An indexer takes its power, signals and air through connectors behind its motor enclosure. This part forms the back and two sides of the box that holds them; separate flat plates close its top and bottom.

- It is permanently fixed to the enclosure's flat rear panel, round an opening 128 mm wide and 106 mm high.
- Datum: the opening's lower corner nearest the indexer. The enclosure ends 148 mm along and 119 mm up from there; the box stays within that.
- Connectors, all facing backward:
  - power socket, M25 thread, 30 mm hexagon
  - encoder socket, M20, 24 mm hexagon
  - signal socket, M16, 19 mm hexagon
  - air inlet and exhaust silencer, M16, 19 mm hexagons, each reaching 24 mm in from the wall's outer face
  - M5 earth stud
- The three sockets go in from inside, ready wired, through the opening.
- Flood coolant and chips.
- 300 a year.

Six connectors need a flat wall that can be reached from inside, so their places follow from the opening in the panel. Every hole lies where its hexagon falls within the 128 x 106 mm opening. The tightest is the power socket, 104 mm along and 78 mm up, whose corners clear the edge by 6.7 mm.

The part is a U of 2 mm S235 sheet, laser cut with its holes and bent twice. It is 152 mm wide and 130 mm high, 12 mm larger than the opening on each side, so its edges stand clear of it for welding.

The depth is 45 mm. The air fittings take 24 mm of it, and the other 21 mm lets the hoses leave straight before they pass the panel.

The sockets and air fittings have 0.2 mm of play all round in their holes. Power and encoder sockets are 44 mm apart, which leaves over 12 mm between their nuts for a spanner. No hole comes nearer than 18 mm to a bend, so all nuts seat flat.

CAD program (build123d, mm):

```python
"""Rear box.

Places are (x, z) from the indexer's own origin; the brief's datum, the opening's lower corner, is (246, 154) there.
The solid is built turned half round: its origin is the middle of the back wall's lower edge, on the outer face,
64 along and 12 below the datum, with x toward the indexer, y toward the panel and z up.
"""

from build123d import *

CLEAR = {3: 3.4, 4: 4.5, 5: 5.5, 6: 6.6, 8: 9}
SHEET = 2
BEND_R = 3
BOX_X, BOX_WIDTH, BOX_TOP, BOX_DEPTH, BOX_HEIGHT = 310, 152, 272, 45, 130
POWER_AT, ENCODER_AT, SIGNAL_AT, INLET_AT = (350, 232), (350, 188), (275, 195), (275, 240)
VENT_AT = (305, 240)  # the valve's exhaust is piped out here
STUD_AT = (325, 168)
BOX_BOTTOM = BOX_TOP - BOX_HEIGHT
BOX_HOLES = [(POWER_AT, 25.4), (ENCODER_AT, 20.4), (SIGNAL_AT, 16.4), (INLET_AT, 16.4), (VENT_AT, 16.4), (STUD_AT, CLEAR[5])]
FRONT = Location(Plane.XZ)
DOWN = (Align.CENTER, Align.CENTER, Align.MAX)


def outline(points):
    with BuildSketch() as sketch:
        with BuildLine():
            Polyline([p[:2] for p in points], close=True)
        make_face()
        for u, v, radius in (p for p in points if len(p) == 3):
            fillet(sketch.vertices().sort_by_distance((u, v, 0))[0], radius)
    return sketch.sketch


def drill(d, depth):
    Cylinder(d / 2, depth, align=DOWN, mode=Mode.SUBTRACT)


def channel(width, depth):
    """A U of bent sheet, its back on the x axis and its legs toward +y."""
    outer, inner = width / 2, width / 2 - SHEET
    return outline([(-outer, depth), (-outer, 0, BEND_R + SHEET), (outer, 0, BEND_R + SHEET), (outer, depth),
                    (inner, depth), (inner, SHEET, BEND_R), (-inner, SHEET, BEND_R), (-inner, depth)])


with BuildPart() as box:
    extrude(channel(BOX_WIDTH, BOX_DEPTH), BOX_HEIGHT)
    for (x, z), d in BOX_HOLES:
        with Locations(FRONT * Pos(BOX_X - x, z - BOX_BOTTOM)):
            drill(d, SHEET)

result = box.part
```
